A 17 × 26 × 5 mm ball bearing carries a robot's camera head, and this part holds its outer ring up from below. It is clamped between a 54 mm round bearing housing above and four standoffs of 4.2 mm diameter below. These stand at (±15, ±17) mm from the bearing's axis, with M3 screws through them. Two 3 mm dowels pass at (22, 0) and (0, −22). A 19.6 mm shoulder turns in the middle, and the bearing's inner ring must stay free. A hand leaning on the head presses 200 N straight down through the bearing. Some damp gets in; 100 are made a year.

All 200 N hang on this plate between the bearing's ring and the four standoffs, so it wants a strong, stiff sheet. I use 304 stainless, 0.91 mm thick, which also ignores damp.

The bore is 23.5 mm. It laps 1.25 mm under the outer ring and clears the turning shoulder by almost 2 mm. The load acts 8.2 mm inside the standoffs' inner edges. Spread round that circle, the bending stress is 200 × 8.2 / 17.8 = 92 MPa. It peaks higher near the standoffs, so a load test has to confirm the thickness.

The outside is 53.8 mm, just inside the housing's edge. All six holes are 3.4 mm, because the dowels locate the housing and this plate only has to let them through. It is a flat laser-cut blank with no bends, tumbled so that no burr lifts the bearing.

The model, in build123d:

```python
"""Bearing retainer."""

from build123d import *

M3_CLEAR = 3.4
DRUM_STANDOFFS = [(i * 15, j * 17) for i in (-1, 1) for j in (-1, 1)]
DOWELS = [(22, 0), (0, -22)]
RETAINER_T = 0.91
RETAINER_BORE = 23.5
CARRIER_D = 54

with BuildPart() as plate:
    with BuildSketch():
        Circle(CARRIER_D / 2 - 0.1)
        Circle(RETAINER_BORE / 2, mode=Mode.SUBTRACT)
        with Locations(*DRUM_STANDOFFS, *DOWELS):
            Circle(M3_CLEAR / 2, mode=Mode.SUBTRACT)
    extrude(amount=RETAINER_T)

result = plate.part
```
